An air cylinder ships with two open 1/8 NPT ports in its flat top, and dust must stay out until the hoses go on. We need 4,000 closures a year, thrown away after use, so they must cost next to nothing.

The port's countersink is 10.6 mm across at the face. Inside, the thread's crests leave a hole of 8.75 mm, 12 mm deep, with a pitch of 0.94 mm. The ports are 58 mm apart. The closure may stand 5 mm above the face.

It should push in by thumb, survive handling in a carton and come out with two fingers, without tools and without leaving scraps in the thread.

Thrown away after one use, this wants the cheapest soft moulding, so it is LDPE. It pushes in and isn't threaded.

The hollow stem is 8.75 mm wide and 5 mm long, with a wall of about 0.8 mm. It slips between the thread's crests. A barb 0.3 mm wider, 2.5 mm down, catches under one of them. The thin wall gives way when the cap is pulled, and also when the barb is stripped from the mould after the inner pin is drawn. I estimate a pull of 25 to 45 N, to be tested.

A 15 mm flange covers the countersink with 2.2 mm to spare all round. A tab 5.6 mm wide reaches 4.1 mm past it. It stands 0.5 mm off the surface and 1 mm at its tip, so a fingernail gets under, and a small rib on top gives grip. The whole stands 2 mm high.

The model, in FreeCAD:

```python
"""Port cap. Shipping cap; it bears on z = 0, and its pull tab points along +x."""

import math

import FreeCAD as App
import Part
from FreeCAD import Vector

EDGE = 0.3
NPT_DRILL = 8.75
PCAP_D, PCAP_RIM, PCAP_TOP_D, PCAP_H, PCAP_STEP, PCAP_PIP = 15, 0.5, 8.4, 1.8, 0.15, 0.9
TAB_W, TAB_REACH, TAB_T, TAB_RIB_AT, TAB_RIB_L, TAB_RIB_W, TAB_RIB_H = 5.6, 11.6, 1.2, 9.6, 3.6, 0.6, 0.3
TAB_LIFT, TAB_ROOT_D = PCAP_RIM, 12.6  # the tab stands on the cap's rim, clear of the body
TAB_TIP_LIFT, TAB_RAMP = 1, 1.5  # a ramp under its tip lets a fingernail in
PCAP_STEM_D, PCAP_STEM_L, PCAP_WALL, PCAP_ROOF, PCAP_DRAFT = NPT_DRILL, 5, 0.8, 1.1, 0.1  # the stem slips between the thread's crests
PCAP_BARB_D, PCAP_BARB_AT = NPT_DRILL + 0.3, 2.5  # its barb catches under one of them


def half_section(outline):
    """A face beside the z axis, from (diameter, z) corners."""
    points = [Vector(d / 2, 0, z) for d, z in outline]
    return Part.Face(Part.makePolygon(points + points[:1]))


roof, tip, hollow = PCAP_H - PCAP_ROOF, PCAP_STEM_D - 2 * PCAP_DRAFT, PCAP_STEM_D - 2 * PCAP_WALL
cap = half_section([(0, PCAP_H + PCAP_STEP), (PCAP_PIP - PCAP_STEP, PCAP_H + PCAP_STEP), (PCAP_PIP, PCAP_H), (PCAP_TOP_D - PCAP_STEP, PCAP_H),
                    (PCAP_TOP_D, PCAP_H - PCAP_STEP), (PCAP_D, PCAP_RIM), (PCAP_D, 0), (PCAP_STEM_D, 0),
                    (PCAP_STEM_D - PCAP_DRAFT, EDGE - PCAP_BARB_AT), (PCAP_BARB_D, -PCAP_BARB_AT), (PCAP_STEM_D - PCAP_DRAFT, -PCAP_BARB_AT - 2 * EDGE),
                    (tip, 2 * EDGE - PCAP_STEM_L), (tip - 2 * EDGE, -PCAP_STEM_L), (hollow, -PCAP_STEM_L), (hollow - 2 * PCAP_DRAFT, roof), (0, roof)])
cap = cap.revolve(Vector(0, 0, 0), Vector(0, 0, 1), 360)
circles = [e for e in cap.Edges if isinstance(e.Curve, Part.Circle)]
cap = cap.makeFillet(EDGE, [min((e for e in circles if abs(e.Curve.Center.z - z) < 0.01), key=lambda e: e.Curve.Radius) for z in (0, roof)])

side, root = TAB_W / 2, TAB_ROOT_D / 2
root_x, tip_x = math.sqrt(root**2 - side**2), TAB_REACH - side
a, b = Vector(root_x, -side, TAB_LIFT), Vector(tip_x, -side, TAB_LIFT)
c, d = Vector(tip_x, side, TAB_LIFT), Vector(root_x, side, TAB_LIFT)
outline = Part.Wire([
    Part.LineSegment(a, b).toShape(),
    Part.Arc(b, Vector(TAB_REACH, 0, TAB_LIFT), c).toShape(),
    Part.LineSegment(c, d).toShape(),
    Part.Arc(d, Vector(root, 0, TAB_LIFT), a).toShape(),
])
tab = Part.Face(outline).extrude(Vector(0, 0, TAB_T))
ramp = half_section([(2 * (TAB_REACH - TAB_RAMP), TAB_LIFT), (2 * (TAB_REACH + TAB_RAMP), 2 * TAB_TIP_LIFT - TAB_LIFT), (2 * (TAB_REACH + TAB_RAMP), TAB_LIFT)])
tab = tab.cut(ramp.revolve(Vector(0, 0, 0), Vector(0, 0, 1), 360))
rib = Part.makeBox(TAB_RIB_W, TAB_RIB_L, TAB_RIB_H, Vector(TAB_RIB_AT - TAB_RIB_W / 2, -TAB_RIB_L / 2, TAB_LIFT + TAB_T))

result = cap.fuse(tab).fuse(rib).removeSplitter()
Part.show(result)
```
